A removable camera mast, a 20 mm square tube of 1.2 kg all told, stands in this socket at the corner of an off-road cart. It must drop in easily and then not rattle. Heights are from the socket's lower end. The cart holds the socket between two steel cheeks, 25.2 mm apart and reaching up to 31 mm, and by a steel tie plate at 38 mm. A floor joins the cheeks 2 mm below the socket; the mast stands on it, and it has a 6 mm drain hole. A clamping knob with an M8 stud comes from the front at 14 mm, and an M6 screw from the right at 24 mm, its nut sitting on the right cheek. Jolts of 5 g act on the mast's centre of mass, roughly 450 mm up. Rain runs in. One for each of 150 carts a year.

A stock tube does nearly all of this: 25 × 25 × 2 mm in S235, sawn to 65 mm. It fits the cheeks with 0.2 mm to spare for welding. Inside it measures 21 mm, so a painted 20 mm mast drops in with just under 1 mm of play.

That play would rattle, so the two screws work at right angles and push the mast into one corner, where it rests on two full walls. Welded stock tube has a bead along one inner face, so the holes are drilled with the bead in the front or right wall, clear of that corner. There it takes up part of the play, and in 2 mm tube it can take nearly all, so a bead higher than 0.5 mm is filed down to that and the mast still drops in. The front wall has a 10.5 mm hole, which locates the collar of an M8 weld nut for the knob; 2 mm of wall is too little for a thread. The M6 screw already has its nut on the cheek, so the right wall only needs a 7.5 mm clearance hole.

A 5 g jolt on 1.2 kg is about 60 N, or 27 N m at 450 mm. A loose mast would bear on the two ends of the 65 mm with some 415 N, which the walls take easily. To keep it from rocking takes more, as the screws sit low: when a jolt throws the mast away from the full walls, 27 N m needs 1.1 kN from the M6 screw at 24 mm, or 1.9 kN from the knob at 14 mm. So the M6 screw is tightened to 3 N m, which gives about 2.5 kN. Its friction on the left wall (0.15 × 2.5 kN × 24 mm = 9 N m) leaves the knob 18 N m, or 1.3 kN, which is some 2 N m by hand. The lower end stays open for water.

The model, in FreeCAD:

```python
"""Mast socket."""

import FreeCAD as App
import Part
from FreeCAD import Vector

BEND_R = 2
SOCKET, SOCKET_WALL, SOCKET_R, SOCKET_L, SOCKET_Z = 25, 2, 3, 65, BEND_R
KNOB_Z = 16
WELD_NUT_HOLE = 10.5
SIDE_SCREW_Z = 26
SIDE_SCREW_HOLE = 7.5


def rounded_box(w, h, length, r):
    box = Part.makeBox(w, h, length, Vector(-w / 2, -h / 2, 0))
    upright = [e for e in box.Edges if e.BoundBox.ZLength > length / 2]
    return box.makeFillet(r, upright)


def tube(w, h, wall, length, r):
    outer = rounded_box(w, h, length, r)
    inner = rounded_box(w - 2 * wall, h - 2 * wall, length, r - wall)
    return outer.cut(inner)


socket = tube(SOCKET, SOCKET, SOCKET_WALL, SOCKET_L, SOCKET_R)
socket = socket.cut(Part.makeCylinder(
    WELD_NUT_HOLE / 2, SOCKET, Vector(0, 0, KNOB_Z - SOCKET_Z), Vector(-1, 0, 0)))
socket = socket.cut(Part.makeCylinder(
    SIDE_SCREW_HOLE / 2, SOCKET, Vector(0, 0, SIDE_SCREW_Z - SOCKET_Z), Vector(0, 1, 0)))

result = socket
Part.show(result)
```
